- Last gear of the drive in a toy robot's foot; it turns the wheel's axle.
- Driven at a quarter of the speed of a 9-tooth acetal pinion: module 0.5, pressure angle 20°, profile shift +0.35, 11.30 mm from the axle.
- Heights from the shoulder on the axle where this gear stops: the pinion's teeth run from 2.8 to 6.1 mm. Below them, from 0.3 to 2.8 mm, the pinion's own large wheel comes within 2.97 mm of the axle's centre.
- A boss of the cover, 5 mm across, faces the gear at 5.9 mm and takes its thrust.
- Axle: steel, 2 mm, knurled. The gear must never slip on it.
- 160 rpm; 22 mN m in use, 39 mN m with the wheel jammed.
- Greased, indoors; 200,000 a year.

A quarter of the speed from 9 teeth means 36. With the pinion shifted by +0.35, I shift this gear by -0.35, which keeps the standard 11.25 mm distance; the other 0.05 mm is play.

The jammed wheel gives 39/9 = 4.3 N on a tooth. A face 2.5 mm wide then sees 4.3/(2.5 x 0.5 x 0.3), about 12 MPa, which nylon stands. Nylon also runs well against the acetal pinion.

The toothed disc sits at 3.2 to 5.7 mm, within the pinion's teeth and 0.2 mm short of the cover. It alone would give the axle little grip, so a hub goes down to the shoulder and makes the press fit 5.5 mm long, beyond a lead-in of 0.2 mm, in a 1.95 mm bore. The neighbouring wheel limits that hub: at 5 mm across it passes with 0.47 mm to spare.

It is moulded. The gate lies in a well 0.3 mm deep, 5 mm from the centre, so its stub can't rub on the cover's boss.

CAD program (build123d, mm):

```python
"""Output gear. Its gate is sunk in the web, which a boss of the cover keeps clear.
Z points to the cover; Z = 0 is the underside of the toothed disc, 3.2 above the axle's shoulder."""

import math
from build123d import *

UP = (0, 0, 1)
DOWN = (0, 0, -1)
DRAFT = 0.7
GATE_WELL_D = 2.6
MODULE = 0.5
PRESSURE_ANGLE = 20
SHIFT = 0.35
BACKLASH = 0.03
OUTPUT_TEETH = 36
FACE_WIDTH = 2.5
PRESS_BORE = 1.95


def tan(degrees):
    return math.tan(math.radians(degrees))


def polar(radius, degrees):
    return radius * math.cos(math.radians(degrees)), radius * math.sin(math.radians(degrees))


def section(points):
    """A half section (radius, height) to revolve about Z. A point that stands in a list of its own is the middle of an arc."""
    edges, at, rest = [], points[0], [*points[1:], points[0]]
    place = lambda p: (p[0], 0, p[1])
    while rest:
        step = rest.pop(0)
        to = rest.pop(0) if isinstance(step, list) else step
        edges.append(Edge.make_three_point_arc(place(at), place(step[0]), place(to)) if isinstance(step, list) else Edge.make_line(place(at), place(to)))
        at = to
    return Face(Wire(edges))


def turned(at, way, points):
    """That half section, revolved about the way from a point."""
    across = Vector(way).cross(Vector(0.3, 0.5, 0.8)).normalized()
    return Solid.revolve(section(points), 360, Axis.Z).moved(Plane(at, x_dir=across, z_dir=way).location)


def peg(at, way, d, length, draft=DRAFT):
    return turned(at, way, [(0, 0), (d / 2, 0), (d / 2 - length * tan(draft), length), (0, length)])


def bore(at, way, d, depth, lead=0.3, draft=0.0):
    """A hole with a lead-in."""
    return turned(at, way, [(0, -0.5), (d / 2 + lead, -0.5), (d / 2 + lead, 0), (d / 2, lead), (d / 2 - depth * tan(draft), depth), (0, depth)])


def gear_outline(teeth, shift, level):
    """An involute spur gear with a tooth on +X."""
    angle = math.radians(PRESSURE_ANGLE)
    pitch = MODULE * teeth / 2
    base, tip, root = pitch * math.cos(angle), pitch + MODULE * (1 + shift - 0.08 * (shift > 0)), pitch - MODULE * (1.25 - shift)
    involute = lambda a: math.tan(a) - a
    thickness = MODULE * (math.pi / 2 + 2 * shift * math.tan(angle)) - BACKLASH
    half = lambda r: math.degrees(thickness / (2 * pitch) + involute(angle) - involute(math.acos(min(base / r, 1))))
    start = max(base, root)
    radii = [start + (tip - start) * t for t in (0, 0.15, 0.4, 0.7, 1)]
    at = lambda r, a: (*polar(r, a), level)
    edges = []
    for k in range(teeth):
        a, following = k * 360 / teeth, (k + 1) * 360 / teeth
        edges += [Edge.make_spline([at(r, a - half(r)) for r in radii]), Edge.make_line(at(tip, a - half(tip)), at(tip, a + half(tip))),
                  Edge.make_spline([at(r, a + half(r)) for r in radii[::-1]])]
        ends = at(start, a + half(start)), at(start, following - half(start))
        edges.append(Edge.make_three_point_arc(ends[0], at(root, (a + following) / 2), ends[1]) if start - root > 0.02 else Edge.make_line(*ends))
    return Face(Wire(edges))


OUTPUT_HUB, OUTPUT_GATE_R, OUTPUT_GATE_WELL = 3.2, 5, 0.3

with BuildPart() as gear:
    extrude(gear_outline(OUTPUT_TEETH, -SHIFT, 0), amount=FACE_WIDTH, dir=UP)
    add(peg((0, 0, 0), DOWN, 5, OUTPUT_HUB))
    add(bore((0, 0, -OUTPUT_HUB), UP, PRESS_BORE, 8, 0.2), mode=Mode.SUBTRACT)
    add(peg((OUTPUT_GATE_R, 0, FACE_WIDTH), DOWN, GATE_WELL_D, OUTPUT_GATE_WELL, 30), mode=Mode.SUBTRACT)

result = gear.part
```
